Needed: the end piece of a pallet truck's support arm, which holds the load wheel. 2,000 a year.

Datum: x outwards from the arm's open end, y from the arm's middle, z from the floor.
- The arm ends in a steel socket, 84 wide inside, from z = 26 to 60 and 113 deep. Its inside corners may be rounded by up to 8.
- A 20 mm cross pin passes through at x = -53, z = 43. An M8 countersunk screw comes down through the roof at x = -34. The roof's outside is bevelled over the last 25 mm.
- Wheel: 70 diameter, 70 wide, with a 1 mm shim each side, on a 20 mm axle at x = 52, z = 35. The axle must not turn or creep out.
- Wheel load: 6 kN.
- A fork comes down over the piece: its underside stops at z = 84, its sides at y = -73 and y = 59.
- Warehouse floor, dry.

A wheel pocket, a plug-in tongue and a sloping toe in one piece suit a casting at 2,000 a year. Ductile iron, sand cast with a core for the pocket, takes the knocks of a wheel so near the floor. The mould parts at z = 30, with 1.5° of draft.

The tongue is 66 wide and 32 high, so it passes the socket's rounded corners. Only its top is milled: the screw draws it against the roof, and 2 mm stay free beneath. Even with the wheel's lever taken back to where the roof's bevel begins, 6 kN x 77 mm gives about 42 MPa in the tongue.

The pocket clears the wheel by 2.5 mm all round and leaves about 5 mm of iron at its thinnest. Two milled pads beside the wheel leave 0.1 mm of play a side. The top lies at z = 78, 6 below the fork. A set screw from beneath locks the axle.

The shoulder stays 2 mm off the arm's end along the parting line, at x = 2. A raw casting can stand out by 1 mm there, and with a shoulder at x = 0 the cross pin would then miss its holes. Over 9 mm of iron remain between the shoulder and the pocket.

The model, in CadQuery:

```python
"""Wheel shoe."""

import math
import cadquery as cq

PITCH = {3: 0.5, 4: 0.7, 5: 0.8, 6: 1, 8: 1.25, 10: 1.5, 12: 1.75, 16: 2}  # ISO 261, coarse
SIDES = (-1, 1)
ARM_W = 100
ARM_H = 50
ARM_WALL = 8
ARM_Z = 43
ARM_X = (190, 1248)
SHOE_PIN_X, SHOE_SCREW_X, PIN_D = 1195, 1214, 20
LOAD_WHEEL_X, LOAD_WHEEL_D, LOAD_WHEEL_W = 1300, 70, 70
AXLE_SCREW_Y = 43
LOAD_SHIM_T, SHOE_PAD_PLAY = 1, 0.1
SHOE_PAD = (32, 50, LOAD_WHEEL_W / 2 + LOAD_SHIM_T + SHOE_PAD_PLAY)  # the milled pads beside the wheel: width, top, and their faces from the middle
SHOE_TONGUE_X, SHOE_PARTING = 1140, 30
SHOE_PROFILE = [(1251, 60), (1262, 60), (1280, 78), (1320, 78), (1349, 42), (1370, 35), (1371, SHOE_PARTING), (1368, 23), (1340, 21), (1318, 11), (1282, 11), (1252, 20), (ARM_X[1] + 2, SHOE_PARTING)]  # the raw shoulder stays 2 off the arm's end, so that the pin finds its holes


def turned(*points):
    """A body of revolution about z, from its half section (radius, z)."""
    return cq.Workplane("XZ").polyline(points).close().revolve(360, (0, 0, 0), (0, 1, 0))


def tapped(size, depth, pitch=None):
    """A blind thread that runs down from z = 0, with the tap drill's hole and point beneath it."""
    pitch = pitch or PITCH[size]
    core, floor = round(size - pitch + 0.001, 1) / 2, -depth - 3 * pitch
    return turned((0, 0), (size / 2, 0), (size / 2, -depth), (core, -depth), (core, floor), (0, floor - core * math.tan(math.radians(31))))


def outline(*points, rounded=()):
    """A flat polygon; rounded lists (corner number, radius)."""
    flat = cq.Sketch().polygon([*points, points[0]])
    for k, radius in rounded:
        flat = flat.reset().vertices(cq.selectors.NearestToPointSelector((*points[k], 0))).fillet(radius)
    return flat.reset()


def mirrored(half):
    """The corners of an outline that is symmetric about its first axis."""
    return [*half, *((a, -b) for a, b in reversed(half))]


SHOE_TONGUE = (ARM_W - 4 * ARM_WALL - 2, ARM_Z - ARM_H / 2 + ARM_WALL + 2, ARM_Z + ARM_H / 2 - ARM_WALL)  # width, underside, top; it clears inside corners as large as the wall


def shoe_body(stock=0):
    """The arm's open end lies at x = 1248; y is from the arm's middle, z from the floor. Stock is left on the tongue's top."""
    lean = math.tan(math.radians(1.5))
    width, under, top = SHOE_TONGUE
    profile = outline(*SHOE_PROFILE, rounded=[(1, 12), (2, 25), (3, 25), (4, 20), (8, 20), (9, 25), (10, 25)])
    section = [(y, z) for z, y in mirrored([(0, ARM_W / 2 - SHOE_PARTING * lean), (SHOE_PARTING, ARM_W / 2), (80, ARM_W / 2 - (80 - SHOE_PARTING) * lean)])]
    body = (
        cq.Workplane("XZ")
        .placeSketch(profile)
        .extrude(ARM_W, both=True)
        .intersect(cq.Workplane("YZ", origin=(ARM_X[1] - 10, 0, 0)).polyline(section).close().extrude(150))
    )
    for side in SIDES:
        corner = (SHOE_PROFILE[6][0] - 30, side * ARM_W / 2, SHOE_PARTING)
        for up in SIDES:
            plane = cq.Plane(origin=corner, normal=(0.4, side * 0.9, up * 0.03))
            body = body.cut(cq.Workplane(plane).rect(400, 400).extrude(100))

    corner_r = 5
    length = ARM_X[1] + 9 - SHOE_TONGUE_X
    sections = []
    for z in (under, SHOE_PARTING, top + stock):
        less = 2 * abs(z - SHOE_PARTING) * lean
        sections.append(
            cq.Workplane("XY", origin=(SHOE_TONGUE_X + length / 2, 0, z))
            .rect(length - less - 2 * corner_r, width - less - 2 * corner_r)
            .offset2D(corner_r)
            .val()
        )
    tongue = cq.Solid.makeLoft(sections, True)
    return body.union(cq.Workplane(obj=tongue))


def wheel_pocket(stock=0):
    """Cored well clear of the wheel; stock is left on the two pads."""
    r, axle = LOAD_WHEEL_D / 2 + 2.5, LOAD_WHEEL_D / 2
    mouth = [(LOAD_WHEEL_X - r - 1.6, 0), (LOAD_WHEEL_X + r + 1.6, 0), (LOAD_WHEEL_X + r - 0.1, axle + 2), (LOAD_WHEEL_X - r + 0.1, axle + 2)]
    section = [(-LOAD_WHEEL_W / 2 - 4.5, 0), (LOAD_WHEEL_W / 2 + 4.5, 0), (LOAD_WHEEL_W / 2 + 3.5, 75), (-LOAD_WHEEL_W / 2 - 3.5, 75)]
    width, top, face = SHOE_PAD
    pads = (
        cq.Workplane("XY")
        .pushPoints([(LOAD_WHEEL_X, side * (face - stock + 5)) for side in SIDES])
        .box(width, 10, top, centered=(True, True, False))
    )
    return (
        cq.Workplane("XZ")
        .center(LOAD_WHEEL_X, axle)
        .circle(r)
        .extrude(ARM_W, both=True)
        .union(cq.Workplane("XZ").polyline(mouth).close().extrude(ARM_W, both=True))
        .intersect(cq.Workplane("YZ", origin=(LOAD_WHEEL_X - 50, 0, 0)).polyline(section).close().extrude(100))
        .cut(pads)
    )


pins = (
    cq.Workplane("XZ")
    .pushPoints([(SHOE_PIN_X, ARM_Z), (LOAD_WHEEL_X, LOAD_WHEEL_D / 2)])
    .circle(PIN_D / 2)
    .extrude((ARM_W + 2) / 2, both=True)
)
axle_screw = cq.Workplane("XY").center(LOAD_WHEEL_X, AXLE_SCREW_Y).circle(6 / 2).extrude(LOAD_WHEEL_D / 2)

shoe = (
    shoe_body()
    .cut(wheel_pocket())
    .cut(pins)
    .cut(tapped(8, 20).translate((SHOE_SCREW_X, 0, SHOE_TONGUE[2])))
    .cut(axle_screw)
)

result = shoe
```
